In a robot's lift a ball screw, 25 mm across, turns at up to 3,000 rpm inside a push tube that its nut raises by 500 mm; with the lift low, some 500 mm of screw stands free above the nut and comes close to whirling, and this part, which travels with the tube, must steady it there. Measured down from the tube's top end, the tube is 60 mm outside with a 38 mm bore, a 16 mm pin crosses it at 13 mm, and the screw's end comes up to 23.5 mm at the lowest position and leaves downward as the lift rises. Two M5 threads on a 51 mm circle open in the tube's end face and must stay free; grease is allowed, and the yearly need is 100.

The screw has to enter, run and leave again at 3.9 m/s of surface speed, so the part is a long greased bush. Acetal runs well on steel and does not harm the screw if it touches. The bush is turned from bar.

It hangs from the tube's top by a flange 42 mm across and 2 thick, which stays clear of the M5 threads. The body is 37.7 mm, 0.3 less than the tube's bore, so it drops in. A 17 mm cross hole lets the pin through, and the pin then locks the bush without further screws.

The body reaches 175 mm down, so with the lift low it covers about 150 mm of the screw. Only the lowest 70 mm guides, with a bore of 25.2; above it the bore opens to 26 to save friction. The guide sits at the bottom because the screw leaves there last. A 3 mm chamfer at the mouth catches the screw on its return.

The model, in build123d:

```python
"""Screw steady. A greased bush that hangs in the push tube's head, where the sheave pin locks it; z = 0 is the underside of its flange.

With the column low, the ball screw's long free end runs in it and cannot whirl."""

from build123d import *

LEAD_IN = 0.4
RAISED = 50
CORE_Z = 232 + RAISED
SHEAVE_AT = 784
PIN_D = 16
BALL_SCREW_D = 25
NUT_Z = 462 + RAISED
PUSH_TUBE_BORE = 38
PUSH_TUBE_LENGTH = 557
STEADY_LENGTH, STEADY_LAND, STEADY_MOUTH, STEADY_RELIEF, STEADY_FLANGE = 175, 70, 3, 26, (42, 2)
STEADY_PLAY, STEADY_FLOAT = 0.2, 0.3  # on the ball screw, and in the push tube


def broken(points):
    """An outline in which a third number chamfers that corner."""
    out = []
    for before, point, after in zip(points[-1:] + points[:-1], points, points[1:] + points[:1]):
        here = Vector(point[:2])
        out += [tuple(here + (Vector(other[:2]) - here).normalized() * point[2])[:2] for other in (before, after)] if len(point) > 2 else [point]
    return out


def spin(profile, mode=Mode.ADD, at=Plane.XY):
    """Revolves (radius, height) points about the plane's normal."""
    with BuildSketch(Plane(at.origin, at.x_dir, -at.y_dir)) as section:
        Polygon(*broken(profile), align=None)
    revolve(section.sketch, Axis(at.origin, at.z_dir), mode=mode)


def rods(points, d, start, end, at=Plane.XY, mode=Mode.ADD):
    with BuildSketch(at.offset(start)) as circles:
        with Locations(*points):
            Circle(d / 2)
    extrude(circles.sketch, end - start, dir=at.z_dir, mode=mode)


def holes(points, d, start, end, at=Plane.XY):
    rods(points, d, start, end, at, Mode.SUBTRACT)


FAR = 1000
NUT_T = 10
PIN_AT = CORE_Z + SHEAVE_AT - NUT_Z - NUT_T

r, bore, rim, top = (PUSH_TUBE_BORE - STEADY_FLOAT) / 2, (BALL_SCREW_D + STEADY_PLAY) / 2, STEADY_FLANGE[0] / 2, STEADY_FLANGE[1]
land, relief = STEADY_LAND - STEADY_LENGTH, STEADY_RELIEF / 2
with BuildPart() as steady:
    spin([(bore, -STEADY_LENGTH, STEADY_MOUTH), (r, -STEADY_LENGTH, 1), (r, 0), (rim, 0), (rim, top, LEAD_IN), (relief, top, LEAD_IN), (relief, land + 1), (bore, land)])
    holes([(0, PIN_AT - PUSH_TUBE_LENGTH)], PIN_D + 1, -FAR, FAR, Plane.YZ)

result = steady.part
```
